Beside each drive wheel of a floor-cleaning robot, an infrared sensor looks down through the floor of the body to spot stairs. This part closes that opening against dust and damp while letting the light out and back. The opening is 19.1 × 5.6 mm with rounded corners, below a flat seat. Measured from the seat and the opening's centre, a black hood of 19 × 8 mm stands 1.2 mm above the seat. Its fin, 5.1 mm across the opening and 1.4 mm thick, reaches down to 3 mm below the seat, and emitter and receiver look down 3 mm to either side of it. Hardly any light may pass from one to the other inside the part. We need 120,000 a year.

The part must pass infrared but needn't look clear, so it is moulded in dark polycarbonate. A body of 19 × 5.5 mm goes 2.2 mm down into the opening with about 0.05 mm of play all round. Above it a flange of 20 × 8 mm, 1.2 mm thick, rests on the seat, carries the hood at the required height and gives a land for adhesive.

A single block would guide light sideways from emitter to receiver. A slit of 1.55 × 5.6 mm therefore runs right through, and the hood's fin fills it to within about 0.1 mm on each face. With a dry fin this slit isn't tight: besides those gaps, 0.25 mm stays open at each end of the fin, and dust and damp can creep in. The fin is therefore coated with black neutral-cure silicone before it goes in, which fills the gaps and blocks infrared. The silicone is of the alkoxy type, since oxime types can crack polycarbonate. The gaps take about 6 mm³, and the dose is kept close to that, as much more would spread over the windows. The two windows stay one piece, because the flange is wider than the slit and leaves a 1.2 mm bridge at each end. One part to place is quicker than two. All walls are straight and shallow, so it needs no slides.

The part in OpenSCAD (millimetres):

```openscad
// Side lens, in the robot's coordinates: the opening's centre is at x = -31, y = 141, the seat at z = 21.5, and z points up.

$fn = 96;

FRONT_TOP = 21.5;
SIDE_CLIFF = [-31, 141];
LENS_Z = [FRONT_TOP - 2.2, FRONT_TOP + 1.2];
HOOD = [8, 19];
HOOD_FIN = [5.1, 1.4];
SIDE_WINDOW = [19, 5.5];
eps = 0.01;

module box(length, width, r) {
    offset(r = r) offset(delta = -r) square([length, width], center = true);
}

module side_window() {
    box(SIDE_WINDOW[0], SIDE_WINDOW[1], 1.5);
}

module flange() {
    box(20, HOOD[0], 1.5);
}

// black silicone seals the hood's fin in here
module slit() {
    square([HOOD_FIN[1] + 0.15, SIDE_WINDOW[1] + 2 * 0.05], center = true);
}

module lens() {
    difference() {
        union() {
            translate([0, 0, LENS_Z[0]])
                linear_extrude(FRONT_TOP - LENS_Z[0] + eps) side_window();
            translate([0, 0, FRONT_TOP])
                linear_extrude(LENS_Z[1] - FRONT_TOP) flange();
        }
        translate([0, 0, LENS_Z[0] - eps])
            linear_extrude(LENS_Z[1] - LENS_Z[0] + 2 * eps) slit();
    }
}

translate(SIDE_CLIFF) lens();
```
